Through this part a servo tilts a camera cradle, and it must come off so that the cradle can be taken out. Take the tilt axis as datum, forward as negative x. A servo horn lies on the inner face: its 6 mm hub is on the axis and its arm points up, with M2 screws at 7.5 and 12.5 mm. A level plate meets the inner face at a mean height of 18 mm, with two tabs of 2.8 × 2.4 mm at x = −6.1 and 1.5 and an M2 screw between them at x = −2.3. The servo stalls at 0.15 N m. With the camera turned sideways, a 1.2 N airstream pushes square to this part's face, 39 mm below the level plate. It works outdoors under vibration, and 300 are needed each year.

Side wind bends the cheek with 1.2 × 39 = 47 N mm. If it takes all of this, the 5.8 mm of sheet left between the holes at the joint sees 47/(5.8 × 2.4²/6) = 8 MPa, which is modest for ABS. So it is laser cut from 2.4 mm sheet.

The joint has two slots with 0.2 mm play for the tabs, and one screw hole between them. Removing that screw and the servo's shaft screw frees the cheek, with no glue to break.

A 6.2 mm hole centres the horn's hub, and two 2.4 mm holes take its screws. The upper screw alone would carry the stall torque at 0.15/0.0125 = 12 N.

The lower end is rounded at 5.5 mm, which leaves 2.4 mm of wall round the hub. The flanks run tangent from there to a 14 mm width at the joint, with 1.7 mm outside each slot.

CAD program (FreeCAD, mm):

```python
"""Far yoke cheek, drawn flat: the origin is on the tilt axis, x runs rearward, y up, and z from the outer face to the inner."""

from math import acos, atan2, cos, hypot, sin, tan

import FreeCAD as App
import Part
from FreeCAD import Vector

SHEET = 2.4  # 3/32 inch haircell ABS
PLAY = 0.2  # of a tab in its slot
TAB = 2.8
TAB_PITCH = 9.2
M2_CLEAR = 2.2
PAN_X = 54.5
TILT_X, TILT_Z = 56.8, -35.4
HORN_FACE = 15.4  # from the ears of the servo that turns the level plate down to that plate
HUB = 6
TILT_HORN_HOLES = (7.5, 12.5)
HORN_CLEAR = 2.4
DECK_Z = 0.4  # middle of the sheet that holds that servo, counted from the same level as TILT_Z
YOKE_FAR_LENGTH = 14
CHEEK_RISE = 1.9
YOKE_TOP = DECK_Z - SHEET / 2 - HORN_FACE
HORN_CHEEK_TIP, YOKE_TAB_PITCH = 5.5, 7.6  # the far cheek is screwed on, so that the cradle comes out


def rounded(corners):
    """The edges of an open line through (x, y, radius) corners."""
    points = [Vector(x, y, 0) for x, y, radius in corners]
    edges = []
    start = points[0]
    for i in range(1, len(corners) - 1):
        point, radius = points[i], corners[i][2]
        back = (points[i - 1] - point).normalize()
        ahead = (points[i + 1] - point).normalize()
        half = back.getAngle(ahead) / 2
        setback = radius / tan(half)
        inward = (back + ahead).normalize()
        arc_start = point + back * setback
        arc_middle = point + inward * (radius / sin(half) - radius)
        arc_end = point + ahead * setback
        edges.append(Part.LineSegment(start, arc_start).toShape())
        edges.append(Part.Arc(arc_start, arc_middle, arc_end).toShape())
        start = arc_end
    edges.append(Part.LineSegment(start, points[-1]).toShape())
    return edges


def tangent(x, y, radius, side):
    """The corner where a line from (x, y) touches a circle about the origin."""
    angle = atan2(y, x) + side * acos(radius / hypot(x, y))
    return radius * cos(angle), radius * sin(angle), 0


def slot(width, x):
    """The slot for a tab of that width, along x and centred at x."""
    length, height = width + PLAY, SHEET + PLAY
    return Part.makeBox(length, height, SHEET, Vector(x - length / 2, -height / 2, 0))


def joint_holes(pitch=TAB_PITCH):
    """A side plate's share of a joint along x: two slots and the screw's hole."""
    return Part.makeCompound([
        Part.makeCylinder(M2_CLEAR / 2, SHEET),
        slot(TAB, -pitch / 2),
        slot(TAB, pitch / 2),
    ])


def horn_holes(holes):
    """The seat of a horn along x: its hub and its screws."""
    hub = Part.makeCylinder((HUB + PLAY) / 2, SHEET)
    screws = [Part.makeCylinder(HORN_CLEAR / 2, SHEET, Vector(x, 0, 0)) for x in holes]
    return Part.makeCompound([hub] + screws)


def yoke_cheek(length, tip, joint):
    """A cheek about the tilt axis, tapering from its joint with the yoke plate to its tip."""
    middle, plate_top = PAN_X - TILT_X, YOKE_TOP - TILT_Z
    front, rear = middle - length / 2, middle + length / 2
    top, knee = plate_top + CHEEK_RISE, plate_top - SHEET
    front_touch = tangent(front, knee, tip, 1)
    rear_touch = tangent(rear, knee, tip, -1)
    edges = rounded([rear_touch, (rear, knee, 3), (rear, top, 0.3),
                     (front, top, 0.3), (front, knee, 3), front_touch])
    edges.append(Part.Arc(Vector(*front_touch), Vector(0, -tip, 0), Vector(*rear_touch)).toShape())
    cheek = Part.Face(Part.Wire(edges)).extrude(Vector(0, 0, SHEET))
    return cheek.cut(joint.translated(Vector(middle, plate_top - SHEET / 2, 0)))


cheek = yoke_cheek(YOKE_FAR_LENGTH, HORN_CHEEK_TIP, joint_holes(YOKE_TAB_PITCH))
horn = horn_holes(TILT_HORN_HOLES).rotated(Vector(0, 0, 0), Vector(0, 0, 1), 90)

result = cheek.cut(horn)
Part.show(result)
```
